- A sheet hood covers the upper locks behind a moving platen. This piece closes one side of it against hands and dropped objects.
- Datum: centre of the platen's mould face; x is negative toward the rear, z is up.
- The hood's outer line rises from x -1,130, z 730 to x -540, z 865, then runs level to x -250. The hood is 3 mm thick.
- The hood ends 875 mm to either side of the datum, and this piece stands flush inside that end.
- The lock's frame behind it reaches z 750, and 845 mm out to the side.
- The lock's cylinder passes out sideways underneath, with its top at z 600, and must stay free.
- No load beyond handling, but it rides with the platen at 0.5 m/s.
- Two per machine, 80 a year.

With no load to carry, the cheek only needs to match the hood, so it is the same 3 mm DC01 sheet. It is laser-cut flat, welded in and painted together with the hood.

The top edge follows the hood's underside, 3 mm below its outer line. It stops 1 mm inside the hood's rear edge and 10 mm short of the end of the level part.

The lower edge is the real choice. At z 690 it hangs 60 mm below the top of the lock's frame, so no slot shows from the side, and it still clears the cylinder by 90 mm. From below, a gap of 27 mm stays open between frame and cheek. Fingers fit in. Frame and cheek ride together and don't close on each other, but at 0.5 m/s they would strike or drag a hand. What protects it is the machine's guard, which stops the platen when it is opened. The two lower corners are rounded to 10 and 20 mm, as they are exposed when the guard is open.

The outline is symmetrical in thickness, so the same blank fits either side.

The part in CadQuery (millimetres):

```python
"""Lock cheek. x and z are from the centre of the platen's mould face, y from the sheet's own face."""

import math
import cadquery as cq

SHEET = 3  # guards, doors and covers
LOCK_HOOD = [(-1130, 730), (-540, 865), (-250, 865), (-200, 793), (-100, 793)]

(x0, z0), (x1, z1), (x2, _) = LOCK_HOOD[:3]
under = SHEET * math.hypot(1, (z1 - z0) / (x1 - x0))
cheek = (
    cq.Workplane("XZ")
    .polyline([(x0 + 1, z0 - under), (x1, z1 - under), (x2 - 10, z1 - SHEET), (x2 - 10, 690), (x0 + 1, 690)])
    .close()
    .extrude(-SHEET)
)
cheek = cheek.edges("|Y").edges("<Z").edges(">X").fillet(20)
cheek = cheek.edges("|Y").edges("<Z").edges("<X").fillet(10)

result = cheek
```
